Two of these frames carry a drone that weighs 63 kg with its payload. All sizes lie in the frame's own plane, from the middle of its top. Two clamps of 20 mm bore, each 10 mm wide, grip the top at 78 mm either side. The feet enter round sockets of 20.2 mm bore on two runners, whose axes lie 365 mm out and 439 mm down. The sockets point inward at 26.5 degrees from the vertical of that plane, their floors are 20 mm from the runner's axis, and an M4 bolt crosses each at 29 mm. The runners lie level, fore and aft, and the frame leans back 8 degrees from its feet up. Each bolt is square to both its leg and its runner, so its outer end points 3.6 degrees forward out of the frame's plane. A hard landing pushes up 380 N at each runner and must leave the frame straight. It lives outdoors; 600 are needed a year.

The worst bending is at the clamp's outer edge, 83 mm out: 380 N x 282 mm = 107 N m. With clamps and sockets fixing the outside at 20 mm, the wall is what I can choose. In 6061-T6, 2 mm gives 231 MPa, just under yield, while 1.5 mm would give 285 MPa and bend. So it is 20 x 2 mm, with little in hand.

One tube with two bends in a single plane avoids any joint at the knees. The bends have a 100 mm radius, five diameters. A larger radius would eat into the top: as it is, the straight part reaches 84 mm each way, and the clamps need 83. The legs then run straight into the sockets.

Each foot has one 4.5 mm cross hole 9 mm from its end, where the moment is small. Bare 6061 stands up to the weather, so neither tube nor holes need a coating.

CAD program (CadQuery, mm):

```python
"""Hoop."""

import math
import cadquery as cq


def sin(degrees):
    return math.sin(math.radians(degrees))


def cos(degrees):
    return math.cos(math.radians(degrees))


def tan(degrees):
    return math.tan(math.radians(degrees))


CLEAR = {2.5: 2.9, 3: 3.4, 4: 4.5, 5: 5.5, 6: 6.6}  # clearance holes
TUBE_D = 20
TUBE_WALL = 2
FOAM_D = 36
TRACK, SKID_Z = 730, FOAM_D / 2
HOOP_Y, HOOP_Z, HOOP_R, SPLAY, RAKE = 215, 453, 100, 26.5, 8
HOOP_H = (HOOP_Z - SKID_Z) / cos(RAKE)
BRACE_Y = -HOOP_H * sin(RAKE)
TEE_FLOOR = 20
TEE_BOLT = 29
TEE_SKEW = math.degrees(math.asin(cos(SPLAY) * sin(RAKE)))
TEE_ROLL = math.degrees(math.atan(tan(SPLAY) / cos(RAKE)))


def hoop_place(end):
    return cq.Location((0, end * HOOP_Y, HOOP_Z), (1, 0, 0), -RAKE)


def skid_place(side):
    return cq.Location((side * TRACK / 2, 0, SKID_Z))


def bolt_place(side, end):
    """On a runner, in the runner's own axes: z toward the leg at that end, 1 for the rear and -1 for the front. End 0 is not used here."""
    return cq.Location((0, BRACE_Y + end * HOOP_Y, 0), (0, 1, 0), -side * (TEE_ROLL if end else 90))


def tee_place(side, end):
    return skid_place(side) * bolt_place(side, end) * cq.Location((0, 0, 0), (1, 0, 0), -TEE_SKEW * abs(end))


def drill_all(holes):
    """The drills' paths as solids."""
    return [
        cq.Workplane(cq.Plane((0, 0, -depth), (3, 2, 0), (0, 0, 1))).circle(d / 2).extrude(depth + 1).val().moved(place)
        for place, d, depth in holes
    ]


def cross_bolt(place, diameter):
    """Where the cross bolt of a runner's socket enters a round of that diameter."""
    return place * cq.Location((diameter / 2, 0, TEE_BOLT), (0, 1, 0), 90)


HOOP_HOLES = [(hoop_place(1).inverse * cross_bolt(tee_place(side, 1), TUBE_D), CLEAR[4], TUBE_D + 1) for side in (-1, 1)]
HOOP_FOOT = (TRACK / 2 - TEE_FLOOR * sin(SPLAY), TEE_FLOOR * cos(SPLAY) - HOOP_H)

knee = TRACK / 2 - HOOP_H * tan(SPLAY)
setback = HOOP_R * tan((90 - SPLAY) / 2)  # from the knee to the ends of its bend
bend = (knee + setback * sin(SPLAY), -setback * cos(SPLAY))
path = (
    cq.Workplane("XZ")
    .moveTo(-HOOP_FOOT[0], HOOP_FOOT[1])
    .lineTo(-bend[0], bend[1])
    .tangentArcPoint((-knee + setback, 0), relative=False)
    .lineTo(knee - setback, 0)
    .tangentArcPoint(bend, relative=False)
    .lineTo(*HOOP_FOOT)
    .wire()
)
hoop = (
    cq.Workplane(cq.Plane((-HOOP_FOOT[0], 0, HOOP_FOOT[1]), (0, 1, 0), (sin(SPLAY), 0, cos(SPLAY))))
    .circle(TUBE_D / 2)
    .circle(TUBE_D / 2 - TUBE_WALL)
    .sweep(path)
)
for drill in drill_all(HOOP_HOLES):
    hoop = hoop.cut(cq.Workplane(obj=drill))

result = hoop
```
